Fixed foot of a six-axis robot, 800 a year. Datum: mounting face z 0 and the vertical turning axis; x points forward. Sizes in mm.

- Stand: three M16 on a 546 circle, one in front; 25 mm locating sleeves rise 8 into the rear two.
- Reducer: its fixed output, 220 across, sits at z 72 with twelve M12 on a 170 circle. Its case turns above: 272 across from z 78, 320 from z 138 to 160.
- A 60 mm cable tube with a 90 mm flange enters from below.
- Connector plate: 344 × 162, at x −351, centred at z 103.
- Electronics cover: 122 × 344, at z 195, centred at x −289.
- Service cover underneath: 276 across.
- Stop: a 25 mm pin on the turret, at radius 205, hinges at z 255, reaches 95 below that and leans 25° either way. It must stop the turret at 181°, with 20 kN.
- Tipping 7 kN m; coolant spray.

This is a hollow box with thick spots where screws pull, so I cast it in ductile iron, in sand, round one core. The three covered openings give the core its supports.

Under the heads of the reducer's screws the deck is 22 mm thick, from z 50 to 72. Tipping pulls 4 × 7,000 / (12 × 0.17 m) = 14 kN on an M12, well within its preload. The feet are 35 mm thick under the M16 heads, while the drum's wall is about 7 mm.

The stop lug at the back is a wedge that widens downward at the pin's own 25° lean, so the pin lies along its flank instead of on an edge. Its width sets the extra degree beyond the half turn.

Coolant that runs into the well round the reducer leaves through a 10 mm drain. The feet are machined first, and the deck and connector face are then cut from them.

CAD program (CadQuery, mm):

```python
"""Base."""

import math
import cadquery as cq

DRAFT = 1.5
STOCK = 3  # on cast faces that are machined
UPRIGHT_STOCK, LEAST_DRAFT = 5.5, 1.1  # on those that stand upright in the mould
LEAD_IN = 0.6
MILLED_PLAY = 0.14  # in the milled seat of the reducer's output, which lines up no gear or shaft
GROOVE = {1.5: (2, 1.15), 2: (2.7, 1.5), 3: (4, 2.3)}  # an O-ring's cord: width and depth of its groove, which squeezes it by a quarter
PITCH = {3: 0.5, 4: 0.7, 5: 0.8, 6: 1, 8: 1.25, 10: 1.5, 12: 1.75, 14: 2, 16: 2}
CLEAR = {3: 3.4, 4: 4.5, 5: 5.5, 6: 6.6, 8: 9, 10: 11, 12: 13.5, 16: 18.5}
REDUCER_DOWEL = (8, 10)  # diameter, shank
MARK = (4, 1.5)  # width and depth of the notches that line up across an axis at its zero
TOP = cq.Plane.XY()  # x, y; z
UNDER = cq.Plane((0, 0, 0), (1, 0, 0), (0, 0, -1))  # x, -y; -z
BACK = cq.Plane((0, 0, 0), (0, 1, 0), (-1, 0, 0))  # y, -z; -x


def polar(radius, angle, at=(0, 0)):
    return at[0] + radius * math.cos(math.radians(angle)), at[1] + radius * math.sin(math.radians(angle))


def circle_of(pcd, count, start=0, at=(0, 0)):
    return [polar(pcd / 2, start + 360 * k / count, at) for k in range(count)]


def grid(us, vs):
    return [(u, v) for u in us for v in vs]


def oblong(u0, u1, v0, v1, radius=0):
    return [(u0, v0, radius), (u1, v0, radius), (u1, v1, radius), (u0, v1, radius)]


def centred(width, height, radius=0, at=(0, 0)):
    return oblong(at[0] - width / 2, at[0] + width / 2, at[1] - height / 2, at[1] + height / 2, radius)


def moved(points, by):
    return [(p[0] + by[0], p[1] + by[1], *p[2:]) for p in points]


REDUCER_1_OUT_D, REDUCER_1_OUT_HOLES, REDUCER_1_OUT_PIN = 220, circle_of(170, 12, 15), (85, 0)
SLEEVE_SEAL = (60, 80, 8)
O_RINGS = {"Bottom": (236, 3), "Carrier 1": (100, 3), "Sleeve": (60, 2)}
BASE_BOLTS = circle_of(546, 3)
BASE_FLOOR, FOOT_H, BASE_H = 4, 35, 156
BASE_RIBS = range(25, 136, 11)  # degrees from the front
GUIDE_SLEEVE = (25, 16)  # diameter, length
DECK_UNDER, DECK = 50, 72
BOX_BACK, BOX_FRONT, BOX_W, BOX_H = -351, -185, 380, 195
DRAIN_AT, DRAIN_D = (151, 0), 10  # from the well round reducer 1
PLATE_T = 4
CONNECTOR_WINDOW = (300, 114)
CONNECTOR_Z = 103
CONNECTOR_SCREWS = grid(range(-162, 163, 54), (-70, 70)) + grid((-162, 162), (0,))
BASE_WINDOW = (94, 300)
BASE_COVER_AT = (-289, 0)
BASE_COVER_SCREWS = grid((-54, 54), range(-160, 161, 64)) + grid((0,), (-160, 160))
BOTTOM_COVER, BOTTOM_SEAT, BOTTOM_SCREWS = (276, PLATE_T), 9, circle_of(260, 12, 15)  # metal to metal, over an O-ring
BOTTOM_OPENING = 224
SLEEVE_FLANGE = (90, 5)
SLEEVE_SCREWS = circle_of(76, 3)
BASE_TIES, BASE_TIE_SEAT = [(0, -88), (0, 88)], 36  # under the deck, one for each row of the harness
BASE_EARTH_AT, BASE_EARTH_SEAT = (-60, 0), 42
STOP_PIN_R, STOP_PIVOT_Z = 205, 255
STOP_PIN = (25, 95)
STOP_SWING = 25
STOP_TRACK_R, STOP_TRACK_Z, STOP_LUG_Z = 225, 150, 190  # the pin's way past the connector box, and the top of the lug in it
OVERRUN = 1


def outline(points):
    """A sketch through corners (u, v); a third number rounds that corner."""
    if sum(a[0] * b[1] - a[1] * b[0] for a, b in zip(points, points[1:] + points[:1])) < 0:
        points = points[::-1]
    sketch = cq.Sketch().polygon([p[:2] for p in points + points[:1]])
    for p in points:
        if p[2:] and p[2]:
            corner = cq.selectors.NearestToPointSelector((p[0], p[1], 0))
            sketch = sketch.reset().vertices(corner).fillet(p[2])
    return sketch.reset()


def slab(points, start, end):
    """Extrudes an outline between two heights."""
    return cq.Workplane("XY", origin=(0, 0, start)).placeSketch(outline(points)).extrude(end - start)


def rods(points, d, start, end):
    return cq.Workplane("XY", origin=(0, 0, start)).pushPoints(points).circle(d / 2).extrude(end - start)


def turned(profile, at=(0, 0)):
    """Revolves corners (radius, height) about the vertical."""
    return cq.Workplane("XZ", origin=(*at, 0)).placeSketch(outline(profile)).revolve(360, (0, 0, 0), (0, 1, 0))


def pad(points, start, end, edge=0, draft=DRAFT):
    """An outline that narrows by the draft from start to end, where its edge is rounded."""
    raised = cq.Workplane("XY").placeSketch(outline(points)).extrude(abs(end - start), taper=draft)
    if edge:
        raised = raised.faces(">Z").edges().fillet(edge)
    if end < start:
        raised = raised.mirror("XY")
    return raised.translate((0, 0, start))


def tapered(levels, edge=0):
    """Lofts straight through (height, outline) levels, and rounds the last one's edge."""
    sections = [outline(points).moved(cq.Location(cq.Vector(0, 0, h))) for h, points in levels]
    lofted = cq.Workplane("XY").placeSketch(*sections).loft(ruled=True)
    if edge:
        lofted = lofted.faces(">Z").edges().fillet(edge)
    return lofted


def facing(size, top, floor, at=(0, 0)):
    """A flat face, open all round."""
    return cq.Workplane("XY", origin=(*at, floor)).box(*size, top - floor, centered=(True, True, False))


def pocket(size, top, floor, at=(0, 0), radius=11):
    """A pocket, window or pad with round corners."""
    return slab(centred(*size, radius, at), floor, top)


def seat(d, top, floor, at=(0, 0), mouth=None, lead_in=LEAD_IN):
    """A round seat. With a mouth it is a fit, H7, with a lead-in at that height."""
    r = d / 2
    if mouth is None:
        wall = [(r, top)]
    else:
        wall = [(r, mouth - lead_in), (r + lead_in + 0.2, mouth + 0.2), (r - 1, mouth + 0.2), (r - 1, max(top, mouth + 1))]
    return turned([(0, floor), (r, floor), *wall, (0, wall[-1][1])], at)


def grooved(ring, face):
    """A ring groove in a face."""
    bore, cord = O_RINGS[ring]
    width, depth = GROOVE[cord]
    return turned(oblong(bore / 2, bore / 2 + width, face - depth, face + 0.5))


def sealed(ring, d, face, floor):
    """A spigot's seat, and the recess at its mouth in which the flange squeezes an O-ring."""
    bore, cord = O_RINGS[ring]
    width, depth = GROOVE[cord]
    return [seat(d, face, floor, mouth=face - depth, lead_in=LEAD_IN / 2), seat(bore + 2 * width, face + 0.5, face - depth)]


def holes(points, d, top, floor, kind="drill", sink=None, point=140):
    """Drilled, reamed or tapped holes. sink: diameter and floor of a counterbore or spot face."""
    pilot_d, pilot_floor = d, floor
    if kind == "tap":
        pilot_d, pilot_floor = round(d - PITCH[d] + 0.01, 1), floor - 2 * PITCH[d]
    elif kind == "ream":
        pilot_d, pilot_floor = d - 0.2, floor - 1
    profile = [(0, pilot_floor - pilot_d / 2 / math.tan(math.radians(point / 2))), (pilot_d / 2, pilot_floor)]
    if kind != "drill":
        profile += [(pilot_d / 2, floor), (d / 2, floor)]
    if sink:
        profile += [(d / 2, sink[1]), (sink[0] / 2, sink[1])]
    hole = turned(profile + [(profile[-1][0], top + 0.5), (0, top + 0.5)]).val()
    return cq.Workplane("XY").pushPoints(points).eachpoint(lambda loc: hole.moved(loc))


def tapped(points, size, face, depth):
    return holes(points, size, face, face - depth, "tap")


def dowelled(points, dowel, face):
    d, shank = dowel
    return holes(points, d, face, face - shank, "ream")


def earth_pad(at, face):
    """A tapped spot face that stays bare."""
    return holes([at], 4, face + STOCK, face - 7, "tap", (22, face))


def zero_mark(start, end, face):
    """A notch between two places on a face."""
    size = tuple(abs(b - a) or MARK[0] for a, b in zip(start, end))
    return pocket(size, face + 1, face - MARK[1], tuple((a + b) / 2 for a, b in zip(start, end)), MARK[0] / 2 - 0.1)


def machine(body, sides):
    for plane, features in sides:
        chips = features[0]
        for feature in features[1:]:
            chips = chips.union(feature)
        for chip in chips.vals():
            body = body.cut(cq.Workplane(obj=chip.moved(plane.location)))
    return body


def swung(z, side):
    """How far from under its pivot the swung stop pin's outer (1) or inner (-1) side lies at this height."""
    swing = math.radians(STOP_SWING)
    return (STOP_PIVOT_Z - z) * math.tan(swing) + side * STOP_PIN[0] / 2 / math.cos(swing)


def stop_lug_section(z):
    half = swung(z, -1) - STOP_PIN_R * math.radians(OVERRUN)
    return z, oblong(-STOP_TRACK_R - 6, BOX_FRONT - z / 40, -half, half, 3)


def base_skin():
    skin = (
        turned([(0, BASE_FLOOR), (233, BASE_FLOOR), (230, 104, 12), (208, 130, 14), (179, 140, 4), (178, BASE_H, 3), (0, BASE_H)])
        .union(pad([(190, -68), (315, -68, 22), (315, 68, 22), (190, 68)], BASE_FLOOR, FOOT_H + STOCK, 4))  # front foot
        .union(pad(oblong(172, 236, -58, 58, 4), 30, 137, 5))
        .union(pad(oblong(232, 308, -44, 44, 10), BASE_FLOOR, -STOCK))
    )
    for side in (-1, 1):
        skin = (
            skin
            .union(tapered([(30, oblong(190, 304, side * 58 - 8, side * 58 + 8, 5)), (134, oblong(194, 232, side * 58 - 5.5, side * 58 + 5.5, 4))], 3))  # gusset
            .union(pad([(-92, side * 150), (-92, side * 257, 20), (-182, side * 257, 20), (-215, side * 150)], BASE_FLOOR, FOOT_H + STOCK, 3))  # rear foot
            .union(pad(centred(70, 52, 10, (BASE_BOLTS[1][0], side * 228)), BASE_FLOOR, -STOCK))
        )
        for end in (-STOCK, 14):
            skin = skin.union(pad(centred(30, 24, 5, (310, side * 22)), BASE_FLOOR, end))  # toe
    skin = (
        skin
        .union(pad(oblong(BOX_BACK - UPRIGHT_STOCK, BOX_FRONT, -BOX_W / 2, BOX_W / 2, 18), BASE_FLOOR, BOX_H + STOCK, draft=LEAST_DRAFT))  # connector box
        .union(pad(oblong(-215, -90, -184, 184, 10), BASE_FLOOR, 135, 6))
        .cut(turned([(180, STOP_TRACK_Z), (STOP_TRACK_R, STOP_TRACK_Z, 4), (STOP_TRACK_R + 1.5, BOX_H + 5), (180, BOX_H + 5)]))
        .union(tapered([stop_lug_section(z) for z in (STOP_TRACK_Z - 4, STOP_LUG_Z)]))
        .cut(turned([(0, DECK + STOCK), (163, DECK + STOCK, 6), (165.5, BASE_H + 1), (0, BASE_H + 1)]))  # well for reducer 1
    )
    rib = tapered([(z, oblong(168, r, -half, half, 3)) for z, r, half in ((122, 212, 6), (131, 211, 5.5), (146, 184, 4))])
    for angle in BASE_RIBS:
        for side in (-1, 1):
            skin = skin.union(rib.rotate((0, 0, 0), (0, 0, 1), side * angle))
    return skin


def base_room():
    """The hollow under the deck and in the connector box, with its three openings"""
    connector_window = (
        cq.Workplane("YZ", origin=(BOX_BACK - 20, 0, 0))
        .placeSketch(outline(centred(*CONNECTOR_WINDOW, 12, (0, CONNECTOR_Z))))
        .extrude(40)
    )
    return (
        turned([(0, -30), (BOTTOM_OPENING / 2 - 1, -30), (BOTTOM_OPENING / 2, BASE_FLOOR), (BOTTOM_OPENING / 2, 26, 3), (142, 26, 4), (152, 11, 4), (226, 11, 5), (223, 101, 8), (204, 124, 8), (170, 135), (0, 135)])
        .union(slab(oblong(BOX_BACK + 16, BOX_FRONT - 12, -179, 179, 10), 11, BOX_H - 16))
        .union(slab(oblong(-230, -104, -174, 174, 10), 32, 128))
        .union(slab(oblong(-230, -156, -174, 174, 10), 11, 40))
        .cut(turned([(0, DECK_UNDER - 2), (112, DECK_UNDER - 2, 10), (128, DECK - 8, 10), (171, DECK - 8, 10), (173, 140), (0, 140)]))
        .cut(rods([DRAIN_AT], DRAIN_D + 12, 0, DECK))
        .cut(turned([(0, STOP_TRACK_Z - 10), (STOP_TRACK_R + 12, STOP_TRACK_Z - 10, 10), (STOP_TRACK_R + 12, BOX_H), (0, BOX_H)]))
        .cut(rods(BASE_TIES, 16, BASE_TIE_SEAT, DECK))
        .cut(rods([BASE_EARTH_AT], 18, BASE_EARTH_SEAT - STOCK, DECK))
        .union(pad(centred(*BASE_WINDOW, 12, BASE_COVER_AT), BOX_H - 20, BOX_H + 30))
        .union(connector_window)
    )


BASE_CUTS = [
    (UNDER, [*[facing((110, 100), STOCK + 0.5, 0, at) for at in BASE_BOLTS],
             holes(BASE_BOLTS, CLEAR[16], 0, -FOOT_H - STOCK - 1),
             *[seat(GUIDE_SLEEVE[0], 0, -GUIDE_SLEEVE[1] / 2 - 0.2, at, mouth=0) for at in BASE_BOLTS[1:]],
             seat(BOTTOM_COVER[0] + 4, -BASE_FLOOR + 0.5, -BOTTOM_SEAT), grooved("Bottom", -BOTTOM_SEAT), tapped(BOTTOM_SCREWS, 6, -BOTTOM_SEAT, 11),
             seat(SLEEVE_FLANGE[0] + 2, -DECK_UNDER + STOCK, -DECK_UNDER), *sealed("Sleeve", SLEEVE_SEAL[0], -DECK_UNDER, -DECK - STOCK - 1), tapped(SLEEVE_SCREWS, 5, -DECK_UNDER, 11),
             holes(REDUCER_1_OUT_HOLES, CLEAR[12], -DECK_UNDER + STOCK, -DECK - STOCK - 1, sink=(20, -DECK_UNDER)),
             holes(BASE_TIES, CLEAR[6], -BASE_TIE_SEAT, -BASE_TIE_SEAT - 14), earth_pad(BASE_EARTH_AT, -BASE_EARTH_SEAT)]),
    (TOP, [facing((180, BOX_W), BOX_H + STOCK + 0.5, BOX_H, ((BOX_BACK + BOX_FRONT) / 2, 0)), tapped(moved(BASE_COVER_SCREWS, BASE_COVER_AT), 6, BOX_H, 11),
           seat(REDUCER_1_OUT_D + MILLED_PLAY, DECK + STOCK, DECK, mouth=DECK + STOCK), grooved("Carrier 1", DECK),
           dowelled([REDUCER_1_OUT_PIN], REDUCER_DOWEL, DECK), zero_mark((163, 0), (181, 0), BASE_H),
           *[seat(34, FOOT_H + STOCK + 0.5, FOOT_H, at) for at in BASE_BOLTS]]),
    (BACK, [facing((BOX_W, BOX_H + 10), -BOX_BACK + 7, -BOX_BACK, (0, -CONNECTOR_Z)), tapped(moved(CONNECTOR_SCREWS, (0, -CONNECTOR_Z)), 6, -BOX_BACK, 11)]),
]
DRAIN = holes([DRAIN_AT], DRAIN_D, -BASE_FLOOR, -DECK - STOCK - 1, point=118)

base = base_skin().cut(base_room())
result = machine(base, BASE_CUTS + [(UNDER, [DRAIN])])
```
